At the bottom of a grinding machine's stand, one rail joins the two front legs and an identical one the two rear legs. The rails hold the floor sheet and the carriers of a pull-out coolant tank.

- The legs' facing sides are 873.8 mm apart. Each is 76.2 mm wide with corners of 9.5 mm radius.
- The floor lies 51.75 mm above the legs' lower ends.
- From the rail's middle, the floor takes M5 screws at ±360 mm and the carriers M6 screws at ±292.6 mm, all from above on the centre line.
- The front rail's outer face, 25.4 mm from its centre line, stops two tabs of a lift-out panel.
- With the full tank drawn out, each carrier presses the front rail with 325 N and lifts the rear one with 85 N.
- The ends are closed after assembly.

Yearly need: 80.

This rail is a plain length of S235 square tube, 50.8 mm with a 6.35 mm wall, sawn to 873.8 mm, drilled and tapped.

The legs are flat over 76.2 - 2 x 9.5 = 57 mm. A 50.8 mm tube therefore lands wholly on the flat and leaves 3 mm on each side for the weld. Its upper face carries the floor and its outer face stops the panel's tabs, so neither needs a bracket.

The drawn-out tank loads the front rail most. Freely supported, it sees 325 x 0.144 = 47 N m, or 47,000 / 12,200 = 3.9 MPa at the holes. Strength is no concern.

The welded ends shut the tube, so no nut can be held inside. The wall takes the threads: six turns for the M6 screws, which also resist the lift at the rear. All four holes lie symmetrically on one face, so the same piece serves front and rear. Paint follows welding.

The model, in build123d:

```python
"""Low rail, drawn along z from its middle. Its upper face in the stand looks along +y; REAR and UP only name the axes +y and +z here."""

from build123d import *

TUBE, RAIL_TUBE, TUBE_WALL = 76.2, 50.8, 6.35
TUBE_R = 1.5 * TUBE_WALL
LEG_X, LEG_Y = 475, 235
FLOOR_BOLTS = [(x, y) for x in (-360, 360) for y in (-LEG_Y, LEG_Y)]
TANK_L = 500
SLIDE_T = 12.7
TANK_PAD_T = 7.94
SLIDE_X = TANK_L / 2 + TANK_PAD_T
RUNNER_X = SLIDE_X + SLIDE_T
RUNNER_TOE = 34
RUNNER_BOLTS = [(side * (RUNNER_X + RUNNER_TOE - 12), y) for side in (1, -1) for y in (-LEG_Y, LEG_Y)]
RIGHT = (1, 0, 0)
REAR = (0, 1, 0)
UP = (0, 0, 1)
CUT = Mode.SUBTRACT


def facing(x, y, z, way):
    """A place whose z axis points along way; where that is level, its y axis points up."""
    across = Vector(UP).cross(Vector(way))
    return Plane(origin=(x, y, z), x_dir=across if across.length else RIGHT, z_dir=way).location


def boss(d, z0, z1, at=((0, 0),), mode=Mode.ADD):
    with Locations(*[(x, y, (z0 + z1) / 2) for x, y in at]):
        Cylinder(d / 2, abs(z1 - z0), mode=mode)


def bore(d, z0, z1, at=((0, 0),)):
    boss(d, z0, z1, at, CUT)


def drill(d, depth, mouths, out):
    """Holes into a face that looks along out."""
    with Locations(*[facing(*mouth, out) for mouth in mouths]):
        bore(d, 0, -depth)


def box_tube(w, h, length):
    with BuildPart() as tube:
        with BuildSketch():
            RectangleRounded(w, h, TUBE_R)
            RectangleRounded(w - 2 * TUBE_WALL, h - 2 * TUBE_WALL, TUBE_R - TUBE_WALL, mode=CUT)
        extrude(amount=length / 2, both=True)
    return tube.part


with BuildPart() as rail:
    add(box_tube(RAIL_TUBE, RAIL_TUBE, 2 * LEG_X - TUBE))
    drill(5, TUBE_WALL, [(0, RAIL_TUBE / 2, x) for x, y in FLOOR_BOLTS if y > 0], REAR)
    drill(6, TUBE_WALL, [(0, RAIL_TUBE / 2, x) for x, y in RUNNER_BOLTS if y > 0], REAR)

result = rail.part
```
